A heated vacuum chamber stands on four of these supports, 2400 a year, which join its stiffening hoops to insulating pads and let it slide into its housing from behind. From the top of a pad, 25 mm in diameter with an M8 bolt rising through it, the hoop's underside is 49.9 mm up and the chamber wall 69.9 mm; the hoop's rear face, flat from 6 mm above the underside, stands 20 mm ahead of the bolt, and the lagging, already cut, leaves an opening 48 mm wide from 24 mm ahead of the bolt to 18 mm behind it. The hoop may reach 265 °C and little heat should pass down, the pads stand 1 mm above the runners on which the chamber slides, and with both loaded shelves drawn a front support carries about 300 N: half of the front pair's load, an estimated 270 N of chamber weight plus 200 × 304 ÷ 180 N.

The support has to reach from the hoop's rear face to a pad 20 mm behind it, so it is an L: a 40 × 34 mm sole and a 64 mm leg, laser-cut and folded from 3.04 mm sheet. 304 welds to the hoop and conducts poorly; the leg passes about 0.016 × 40 × 3.04 ÷ 47 = 0.04 W/K.

The leg laps the hoop by 14 mm for its weld, the upper 8 mm on the flat and the rest over the hoop's rounded edge, and stops 6 mm short of the chamber wall. At 300 N the sole sees at most 300 × 18.5 ÷ (40 × 3.04² ÷ 6) = 90 MPa.

The fold is at the front. Its 6 mm outer radius leads as the chamber slides in, and rides up the 1 mm step onto the pad. Behind it the sole is flat for 14 mm each way from the bolt, more than the pad's 12.5 mm radius. The 10.5 mm hole takes the collar of an M8 weld nut, since no spanner reaches the top once the lagging is on.

The model, in build123d:

```python
"""Chamber foot. z = 0 is the pad's top and -y is the front; the origin is the middle of the sole, 3 mm ahead of the bolt."""

from build123d import *

T_PLATE = 3.04
CORNER_GAP, PUNCH_ROOM = 0.25, 70
WELD_NUT_HOLE = {8: 10.5, 12: 14.8}  # takes the collar
FOOT_WIDTH = 40
FOOT_HEIGHT = 64
FOOT_LENGTH = 34
FOOT_BOLT = 20
CUT = Mode.SUBTRACT


def block(x0, x1, y0, y1, z0, z1, mode=Mode.ADD):
    with Locations(((x0 + x1) / 2, (y0 + y1) / 2, (z0 + z1) / 2)):
        Box(abs(x1 - x0), abs(y1 - y0), abs(z1 - z0), mode=mode)


def boss(diameter, start, end, at=((0, 0),), plane=Plane.XY, mode=Mode.ADD):
    with BuildSketch(plane.offset(start)) as outline:
        with Locations(*at):
            Circle(diameter / 2)
    extrude(outline.sketch, end - start, dir=plane.z_dir, mode=mode)


def holes(diameter, start, end, at=((0, 0),), plane=Plane.XY):
    boss(diameter, start, end, at, plane, CUT)


def prism(points, start, end, plane=Plane.XY, mode=Mode.ADD, radius=0):
    with BuildSketch(plane.offset(start)) as outline:
        Polygon(*points, align=None)
        if radius:
            fillet(outline.vertices(), radius)
    extrude(outline.sketch, end - start, dir=plane.z_dir, mode=mode)


def flange(start, end, out, up, height, t, radius=None, ears=(0, 0), mitres=(False, False)):
    """A square fold. start and end lie on its outside corner; the sheet arrives along out and leaves along up.
    ears lengthen the flat past the bend to close a corner; mitres cut it back at 45 degrees."""
    start, end, out, up = Vector(start), Vector(end), Vector(out), Vector(up)
    outer, along, length = (radius or t) + t, (end - start).normalized(), (end - start).length
    with BuildSketch(Plane(start + (up - out) * outer, out, up.cross(out))) as bend:
        Circle(outer)
        Circle(outer - t, mode=CUT)
        Rectangle(2 * outer, 2 * outer, align=Align.MIN, mode=Mode.INTERSECT)
    extrude(bend.sketch, length, dir=along)
    flat, face = height - outer, Plane(start + up * outer, along, along.cross(up))
    outline = [(-ears[0], 0), (length + ears[1], 0), (length + ears[1] - flat * mitres[1], flat), (flat * mitres[0] - ears[0], flat)]
    prism(outline, 0, -t * face.z_dir.dot(out), face)


def pan(width, height, t, folds, way=-1, radius=None, closed=False, lips=(0, 0, 0, 0), trims=((0, 0),) * 4):
    """A sheet with its outer face on z = 0, folded toward way at its left, right, lower and upper edge.
    lips are returns on the folds, the left and right one short to let the punch in; trims shorten a fold at its two ends."""
    outer = (radius or t) + t
    x0, x1, y0, y1 = (side * (size / 2 - outer * bool(fold)) for side, size, fold in zip((-1, 1, -1, 1), (width, width, height, height), folds))
    block(x0, x1, y0, y1, 0, way * t)
    sides = [(Vector(x, y0), Vector(x, y1), Vector(x, 0).normalized()) for x in (-width / 2, width / 2)]
    sides += [(Vector(x0, y), Vector(x1, y), Vector(0, y).normalized()) for y in (-height / 2, height / 2)]
    up = Vector(0, 0, way)
    for k, ((start, end, out), fold, lip, trim) in enumerate(zip(sides, folds, lips, trims)):
        along = (end - start).normalized()
        ear = closed * (outer if k < 2 else outer - t - CORNER_GAP)
        if fold:
            flange(start + along * trim[0], end - along * trim[1], out, up, fold - outer * bool(lip), t, radius, (ear, ear))
        if lip:
            short = PUNCH_ROOM * (k < 2)
            flange(start + up * fold + along * short, end + up * fold - along * short, up, -out, lip, t, radius)
            for side in (-1, 1) if short else ():  # beside a short lip the fold runs straight on to its full height
                block(start.X, start.X - out.X * t, side * (y1 + ear), side * (y1 - short + t), way * (fold - outer), way * fold)


with BuildPart() as foot:
    pan(FOOT_WIDTH, FOOT_LENGTH, T_PLATE, (0, 0, FOOT_HEIGHT, 0), 1)
    holes(WELD_NUT_HOLE[8], 0, T_PLATE, [(0, FOOT_BOLT - FOOT_LENGTH / 2)])

result = foot.part
```
